A hand-loaded tray slides along this rail, on the side away from the operator. Measure from the rail's left end, its underside and its centreline, with the tray in front. Supports hold it by M5 screws from below on the centreline, at 74.5, 195.5, 413.5 and 596.5 mm. The tray's runner ends 19.1 mm from the centreline, and from there a tongue 6 mm long and 6.5 mm high, its underside 23 mm up, reaches into the rail. A 6 mm pin, 33 mm from the left end and 26.5 mm up, must stand out to 26.5 mm from the centreline and stop the tray against up to 150 N. The runner is 476 mm long and must stay fully carried when drawn 200 mm to the right. The tray's edge lies 34.8 mm from the centreline. At the left end, guard walls leave room from 18.7 mm behind to 27.7 mm in front. The yearly need is 200.

The tongue needs the same track along the whole rail, so the rail is a 6063 extrusion; 200 rails use 152 m of it a year, enough for a die. The body is 37 x 55 mm. Its front track is 7 mm high and 7 mm deep, which gives the tongue 0.5 mm of play in height.

The stopped runner ends 512 mm from the left, and 200 mm of travel brings it to 712 mm, so a length of 760 mm still carries all of it.

Two hollow chambers save metal. The lower one stays 2.5 mm clear of the M5 threads, which are 12 mm deep. A 6 mm thick lip at the top reaches 9 mm forward and narrows the open gap beside the tray from about 16 to 7 mm. The pin is pressed into a 5.97 mm hole with 9 mm of solid metal behind the track. The rear face has a second 7 mm groove.

The model, in CadQuery:

```python
"""Far rail."""

import cadquery as cq

PITCH = {3: 0.5, 4: 0.7, 5: 0.8, 6: 1, 8: 1.25, 10: 1.5, 12: 1.75, 32: 1.5}
TAP_DRILL = {3: 2.5, 4: 3.3, 5: 4.2, 6: 5, 8: 6.8, 10: 8.5, 12: 10.2, 32: 30.5}
LEAD_IN = 0.5
RAIL_OFFSET = 264.5
RAIL_X, RAIL_L, RAIL_W, RAIL_H = -322.5, 760, 37, 55
LIP_W, LIP_T, TRACK_Z, TRACK = 9, 6, 23, 7
INNER_TRACK = {1: 12, -1: TRACK}  # the near one is higher, so that a pallet enters one way round only
RAIL_VOIDS = [(-13, 13, 40, 50), (5, 13, 5.5, 17.5)]
BLOCK_T = 25
BLOCK_OFFSET = RAIL_OFFSET + (RAIL_W - BLOCK_T) / 2
STAGGER = 6  # the rail's screws stand this far in front of the supports' middle
BLOCKS = {  # the rail's supports: a reference x for each; its other sizes are measured from it
    "left": {"x": -215, "cylinder": 46, "body": (-17, 76), "flange": (-45, 98), "screws": (-33, 88)},
    "right": {"x": 232, "cylinder": -99, "body": (-124, 28), "flange": (-154, 55), "screws": (-141, 42)}}
DOWEL_D = 6
DOWEL_HOLE = 5.97
DOWEL_L = 16
PALLET_X = -48.5
OPENING_L = 476
EDGE_R = 2
DOWEL_X = PALLET_X - OPENING_L / 2 - DOWEL_D / 2


def tap(body, size, depth, spots):
    """Blind threads from a face, drilled three pitches deeper."""
    holes = cq.Workplane("XY").pushPoints(spots)
    thread = holes.circle(size / 2).extrude(depth)
    drill = cq.Workplane("XY").pushPoints(spots).circle(TAP_DRILL[size] / 2).extrude(depth + 3 * PITCH[size])
    return body.cut(thread).cut(drill)


def rail_bar(side):
    half = RAIL_W / 2
    floor = half - TRACK
    inner_top = TRACK_Z + INNER_TRACK[side]
    outer_top = TRACK_Z + TRACK
    outline = [
        (side * half, 0),
        (side * half, TRACK_Z),
        (side * floor, TRACK_Z),
        (side * floor, inner_top),
        (side * half, inner_top),
        (side * half, RAIL_H - LIP_T),
        (side * (half + LIP_W), RAIL_H - LIP_T),
        (side * (half + LIP_W), RAIL_H),
        (-side * half, RAIL_H),
        (-side * half, outer_top),
        (-side * floor, outer_top),
        (-side * floor, TRACK_Z),
        (-side * half, TRACK_Z),
        (-side * half, 0),
    ]
    body = cq.Workplane("YZ").polyline(outline).close().extrude(RAIL_L).edges("|X").fillet(LEAD_IN)
    for y0, y1, z0, z1 in RAIL_VOIDS:
        void = (
            cq.Workplane("YZ")
            .center(side * (y0 + y1) / 2, (z0 + z1) / 2)
            .rect(y1 - y0, z1 - z0)
            .extrude(RAIL_L)
            .edges("|X")
            .fillet(EDGE_R)
        )
        body = body.cut(void)
    return body


side = -1

bar = rail_bar(side)

screw_y = side * (RAIL_OFFSET - BLOCK_OFFSET) - STAGGER
bar = tap(bar, 5, 12, [(b["x"] + x - RAIL_X, screw_y) for b in BLOCKS.values() for x in b["screws"]])

dowel_hole = (
    cq.Workplane("XY", origin=(DOWEL_X - RAIL_X, side * RAIL_W / 2, TRACK_Z + TRACK / 2))
    .polyline([
        (0, 0),
        (DOWEL_HOLE / 2, 0),
        (DOWEL_HOLE / 2, -side * DOWEL_L),
        (0.1, -side * (DOWEL_L + 0.3 * DOWEL_D)),
        (0, -side * (DOWEL_L + 0.3 * DOWEL_D)),
    ])
    .close()
    .revolve(360, (0, 0, 0), (0, 1, 0))
)

result = bar.cut(dowel_hole)
```
